- One of two folding blades on a drone's rotor that turns clockwise, seen from above.
- The blade swings on an upright bush, 8 mm in diameter, 44 mm from the rotor's axis. Spin throws it out.
- Two flat washers, 20 mm across, hold its root. They leave 6 mm between them, and a wave washer under the lower one lets them open by 0.3 mm more.
- A block on the hub starts 13.5 mm inward of the bush's centre. The root must turn past it.
- Folded, the blade lies along the arm. The arm's hinge is 355 mm from the bush along that line, and the blade must end before it.
- Each blade lifts 33 N in hover at 2,830 rpm, and 68 N at 4,100 rpm at most.
- Rain, grit and pesticide mist, 0 to 40 °C.
- 2,000 a year. Blades are paired by their moment about the rotor's axis.

Lift is cheapest with a long blade, and the folded length sets the limit: 324 mm from the bush leaves 31 mm before the hinge. The twist falls from 19° at the widest chord, 65 mm, to 10° at the tip.

A twisted shape at this volume is a moulding. Glass-filled nylon gives it strength. The blade weighs about 64 g, centred some 170 mm from the rotor's axis, so at 429 rad/s it pulls with 0.064 x 0.17 x 429² = 2.0 kN. Beside the bore, 17.8 x 6 mm of root carries that at 19 MPa. With the lift's bending I expect about 35 MPa, still to be tested.

The root is 6 mm thick and rounded to 13 mm, which clears the block by 0.5 mm. It blends into the aerofoil over 50 mm without a step. The outer edges keep a 0.8 mm land, so that the mould fills. The gate has a flat on the thick root, which packs it. The 8.2 mm bore is drilled afterwards, so no weld line forms beside it.

The part in CadQuery (millimetres):

```python
"""Blade CW."""

import math
import cadquery as cq

RUN = 0.2  # play of the bore on its bush, on the diameter
BLADE_ROOT_W = 26
BLADE_ROOT_T = 6
BUSH_D = 8
BLADE_LAND = 0.8
BLADE_GATE_X = -12
BLADE = [  # from the pivot: leading edge, trailing edge, pitch angle, thickness, height of the leading edge
    (10, 13, -13, 0, 6, -3), (18, 13, -13.5, 1, 6, -2.9), (28, 13.5, -16, 6, 6, -1.7), (42, 16, -25, 14, 6, 0.7), (60, 20, -34, 18, 5.6, 3.3),
    (85, 23, -38, 19, 4.9, 5.5), (120, 23, -37, 17, 4.5, 5.5), (160, 21, -34, 15, 4.1, 5), (200, 19, -29, 13, 3.6, 4.5),
    (240, 16, -24, 12, 3.1, 3.5), (275, 12, -20, 11, 2.6, 2), (300, 8, -17, 10, 2.2, 0), (315, 3, -15, 10, 2, -2.5), (324, -4, -12, 10, 1.6, -5)]
BLADE_EDGES = {10: BLADE_ROOT_T, 18: 5.6, 28: 4.6, 42: 2.4}  # thickness of the edges, where the square root blends into the aerofoil


def tan(degrees):
    return math.tan(math.radians(degrees))


def aerofoil(x, lead, trail, pitch, thick, high):
    """A flat-bottomed section with a land at each edge; at the root the lands are its whole thickness."""
    land = BLADE_EDGES.get(x, BLADE_LAND)
    camber, shy = thick - land, land * tan(1) * (x in BLADE_EDGES)

    def at(along, up, shy=0):
        return lead - shy + (trail - lead + 2 * shy) * along, high - (lead - trail) * along * tan(pitch) + up

    return (
        cq.Workplane("YZ", origin=(x, 0, 0))
        .polyline([at(1, land, shy), at(1, 0), at(0, 0), at(0, land, shy)])
        .spline([at(along, land + camber * up, shy) for along, up in ((0, 0), (0.05, 0.45), (0.15, 0.84), (0.32, 1), (0.55, 0.86), (0.8, 0.46), (1, 0))])
        .close()
        .val()
    )


def blade_wing():
    return cq.Workplane(obj=cq.Solid.makeLoft([aerofoil(*row) for row in BLADE]))


def make_blade_ccw():
    half = BLADE_ROOT_W / 2
    gate_y = math.sqrt(half**2 - BLADE_GATE_X**2)
    root = (
        cq.Workplane("XY", origin=(0, 0, -BLADE_ROOT_T / 2))
        .moveTo(BLADE_GATE_X, -gate_y)
        .threePointArc((-gate_y, BLADE_GATE_X), (0, -half))
        .lineTo(BLADE_ROOT_W, -half)
        .lineTo(BLADE_ROOT_W, half)
        .lineTo(0, half)
        .threePointArc((-gate_y, -BLADE_GATE_X), (BLADE_GATE_X, gate_y))
        .close()
        .extrude(BLADE_ROOT_T, taper=1)
    )
    beyond = cq.Workplane("XY", origin=(BLADE[0][0], 0, 0)).box(
        BLADE_ROOT_W, 2 * BLADE_ROOT_W, 2 * BLADE_ROOT_T, centered=(False, True, True)
    )
    return (
        root.cut(beyond)
        .faces(">Z")
        .workplane(origin=(0, 0, 0))
        .hole(BUSH_D + RUN)
        .union(blade_wing())
    )


result = make_blade_ccw().mirror("XZ")
```
